In a welding transformer, this piece alone stands between the mains winding and a weld circuit that the operator can touch.

- Surrounds the mains winding: 77 x 116 outside, corner radius 13.5, 65 long.
- The weld winding, also 65 long and centred on the same middle, is slipped over it afterwards. Its opening is 81 wide, and it needs about 1 mm of play at each side to go on.
- The core's window is 75 long.
- Mains up to 242 V. The path over the surface from one winding to the other, round either end, must be at least 8 mm.
- Copper warms in service, and the whole coil is soaked in varnish.
- 300 a year.

The surface path sets the length. If the barrier ended with the windings, mains and weld copper would be only its own thickness apart. At 74 mm it stands 4.5 past both windings at each end, so the path is 4.5 + 1 + 4.5 = 10 mm. It still clears the 75 mm window by 0.5 at each end.

Aramid paper is wound directly on the mains winding to a build of 1 mm. Many turns of paper mean that a flaw in one is covered by the next. The paper stands the coil's heat and takes up varnish, which bonds it to the copper.

The sleeve is then 79 x 118 outside, which leaves exactly 1 mm at each side as the weld winding slides on. A moulded sleeve would need a tool, and clearance inside as well.

The model, in CadQuery:

```python
"""Coil barrier."""

import cadquery as cq

TONGUE = 50
STACK = 90
FORMER_T = 1.5
PRIMARY_T = 11
BARRIER_T = 1
FORMER_L = 74
FORMER_R = 1
FORMER_PLAY = 1
under = FORMER_T + PRIMARY_T
build = BARRIER_T
length = FORMER_L
packing = 0
play = 0


def block(out):
    return (
        cq.Workplane("XY", origin=(0, -packing / 2, 0))
        .box(TONGUE + 2 * (FORMER_R + play + out), STACK + FORMER_PLAY + packing + 2 * out, length)
        .edges("|Z")
        .fillet(FORMER_R + out)
    )


layer = block(under + build).cut(block(under))

result = layer
```
